On the side of a tilt stage, a slotted strip swings with the table. A fixed block behind it must stop the strip at both ends of travel and back it up when a thumbscrew pinches it. Dimensions are from the thumbscrew's axis and the cradle's side face.

- Cradle: usable face from 4.4 to 9 mm below the axis, with a slot 15.06 mm wide and 1 mm deep. In it are M3 threads at ±3.5 mm, 6.65 mm down.
- Table faces lie flush above and below that band and must not be touched.
- Strip: 1.5 mm thick, inner face 5.5 mm out, lower edge 4.6 mm below the axis. Its slot is 4.3 mm wide, curved to 67 mm radius or more.
- Spacers: two, 7.5 mm in diameter, between strip and table. They swing with the strip, in to 6.8 mm either side of the axis, and reach down to 1.7 mm below it.
- The slot's ends must stop 5.4 mm either side of the axis, with up to 310 N.
- Thumbscrew: M4, about 250 N, on a 1 mm washer with flats 5.85 mm apart that must not turn.
- 1,000 a year, laser lab.

Two lugs do the stopping. They stand in the strip's slot, span 10.8 mm and are 3.8 mm wide, narrow enough to clear its curve. At 2.2 mm high they pass the strip and reach 0.7 mm into the washer. The 6 mm gap between them holds its flats, so tightening can't drag the strip round.

A stop load of 310 N acts 0.75 mm above a lug's root and bends it with 310 × 0.75 / 2.25 = 103 MPa, which 6061-T6 carries.

That push then goes into the cradle through a key 15 mm wide and 1 mm deep, not through the screws alone. Only the key touches the cradle; the rest of the back stands 0.5 mm off, clear of the tables. The strip sweeps over the screw heads, so they are sunk 0.3 mm below the face.

The M4 thread is 5 mm long. Milled from bar, tapped, anodised black.

CAD program (build123d, mm):

```python
"""Lock block."""

from build123d import *

CLEAR = {3: 3.4, 4: 4.5, 6: 6.6}
COUNTERBORE = {3: 6, 4: 8, 6: 11}
SPACER_L = 5.5
LOCK_T = SPACER_L  # the strip lies on the block
LOCK_W, LOCK_TOP, LOCK_FOOT_W, LOCK_FOOT, LOCK_RELIEF = 11, 5, 15, 10.5, 0.5
LOCK_SCREW_X, LOCK_SCREW_DROP, LOCK_SINK, LOCK_STEP = 3.5, 6.65, 3.3, 4.5
KEY_DEPTH = 1
KEY_H = 4.5
LUG_SPAN, LUG_GAP, LUG_W, LUG_H = 10.8, 6, 3.8, 2.2  # two lugs stand in the strip's slot and stop the tilt
THUMB_THREAD = 4


def mirrored(half):
    return half + [(-x, y, r) for x, y, r in reversed(half)]


def rounded(corners):
    """A face from its (x, y, radius) corners."""
    with BuildSketch() as face:
        Polygon([(x, y) for x, y, _ in corners], align=None)
        for x, y, r in corners:
            if r:
                fillet(face.vertices().sort_by_distance((x, y, 0))[0], r)
    return face.sketch


LOCK_OUTLINE = mirrored([(LOCK_FOOT_W / 2, -LOCK_FOOT, 1), (LOCK_FOOT_W / 2, -LOCK_STEP + 0.5, 1),
                         (LOCK_W / 2, -2, 3.2), (LOCK_W / 2, LOCK_TOP, 2)])

with BuildPart() as block:
    extrude(Pos(Z=-KEY_DEPTH) * rounded(LOCK_OUTLINE), KEY_DEPTH + LOCK_T)
    with BuildSketch(Plane.XY.offset(LOCK_RELIEF)):  # all but the key stands clear of the tables
        Rectangle(2 * LOCK_FOOT_W, 2 * LOCK_FOOT_W)
        with Locations((0, -LOCK_STEP - KEY_H / 2)):
            Rectangle(2 * LOCK_FOOT_W, KEY_H, mode=Mode.SUBTRACT)
    extrude(amount=-LOCK_T, mode=Mode.SUBTRACT)
    with BuildSketch(Plane.XY.offset(LOCK_T)):
        SlotOverall(LUG_SPAN, LUG_W)
        Rectangle(LUG_GAP, LUG_GAP, mode=Mode.SUBTRACT)
    extrude(amount=LUG_H)
    Hole(THUMB_THREAD / 2)
    with Locations([(x, -LOCK_SCREW_DROP, LOCK_T) for x in (-LOCK_SCREW_X, LOCK_SCREW_X)]):
        CounterBoreHole(CLEAR[3] / 2, COUNTERBORE[3] / 2, LOCK_SINK)

result = block.part
```
